A rehabilitation glove closes round the wrist by two neoprene flaps that overlap on the palm side. This part keeps them closed.
- It is sewn to the inner face of the outer flap and grips the loop face of the inner flap.
- The flaps overlap over 36 mm across the wrist and 54 mm along the arm. The overlap's corners are rounded, by up to 18 mm.
- The gap between the flaps should stay about 1 mm.
- A tug on the air hose can reach 30 N before its connection lets go; take all of it as shear here.
- The user opens and closes it with the other hand, at every session.
- No edge may stand out past the flaps, where it would scratch skin.
- 20,000 a year.

The closure has to hold in shear, peel open one-handed and stay thin. Hook tape does this directly on the flap's own loop face, so no second patch is needed. A patch of 28 x 44 mm has about 1,220 mm² of hooks, and 30 N spread over it is 0.025 MPa in shear.

Centred across the overlap, it leaves 4 mm of cloth at each side, 10 mm in all along the arm and about 2 mm at the tightest corner, so the hooks stay covered when the user closes the flaps a little askew. The corners have a 4 mm radius: they follow the flaps' rounded corners and give a peeling edge no sharp point to start from. The tape is 1 mm thick and fills the gap between the flaps. It is a flat outline without holes, so a steel-rule die cuts it in one stroke.

CAD program (FreeCAD, mm):

```python
"""Wrist hook."""

import FreeCAD as App
import Part
from FreeCAD import Vector

HOOK_T = 1
WRIST_HOOK = (28, 44, 4)  # width, length, corner radius

wide, long, radius = WRIST_HOOK
thickness = HOOK_T

piece = Part.makeBox(wide, long, thickness, Vector(-wide / 2, -long / 2, -thickness))
corners = [e for e in piece.Edges if e.BoundBox.ZLength > thickness / 2]

result = piece.makeFillet(radius, corners)
Part.show(result)
```
